On top of a switchgear breaker a vertical plunger rises to work a switch in the cell. This part keeps the plunger upright where it passes through a sheet steel box. Heights are from the top face of the box.

- Box top: 4 mm mild steel with a 32.2 mm hole, zinc plated after all its parts are on.
- Plunger: 24.8 mm across, stroke 37 mm. Its top is at +145 at rest and may wander 1 mm sideways when raised.
- The plunger is driven from below by a pin that also drags it slightly sideways; it lifts 100 N.
- A cover lies at -98; nothing else is near.
- Must stay on the box for life.
- 150 a year.

Sideways wander decides the length. With 0.2 mm of play, the 4 mm sheet alone would let the raised plunger lean about 9 mm at its top. A bore 68 mm long cuts that to about 0.6 mm, inside the 1 mm allowed.

The guide is a turned sleeve with a 25 mm reamed bore. Its upper 5 mm are 32 mm across and pass through the hole in the box. Below that the body is 38 mm, so a shoulder meets the underside of the sheet and squares the bore to it. It ends 67 mm below the box's top face, 31 mm clear of the cover.

It is welded to the box, which is why it is plain S235: free-cutting steel would turn faster but tends to crack at the weld. It is then plated together with the box.

CAD program (build123d, mm):

```python
"""Plunger guide. z = 0 is the shoulder, on the underside of the box's top sheet: 4 mm below the face that the brief measures from. z points up."""

import math
from build123d import *

BOX_T = 4
PLUNGER_D = 25
PLUNGER_GUIDE_L = 68


def outline(corners):
    """A polygon; a third number on a corner is its radius."""
    points = [c[:2] for c in corners]
    if sum(a[0] * b[1] - a[1] * b[0] for a, b in zip(points, points[1:] + points[:1])) < 0:
        points.reverse()
    with BuildSketch() as shape:
        Polygon(*points, align=None)
        for radius in sorted({c[2] for c in corners if len(c) > 2 and c[2]}):
            spots = [c[:2] for c in corners if len(c) > 2 and c[2] == radius]
            fillet([v for v in shape.vertices() if any(math.dist((v.X, v.Y), s) < 1e-4 for s in spots)], radius)
    return shape.sketch


def rect(u, v, radius=0):
    return [(u[0], v[0], radius), (u[1], v[0], radius), (u[1], v[1], radius), (u[0], v[1], radius)]


def turned(profile, mode=Mode.ADD):
    """Revolves a half section (radius, z) about z."""
    revolve(Plane.XZ * outline(profile), Axis.Z, mode=mode)


def ring(bore, d, z0, z1, mode=Mode.ADD):
    turned(rect((bore / 2, d / 2), (z0, z1)), mode)


with BuildPart() as piece:
    ring(PLUNGER_D, 32, 0, BOX_T + 1)
    ring(PLUNGER_D, 38, BOX_T + 1 - PLUNGER_GUIDE_L, 0)

result = piece.part
```
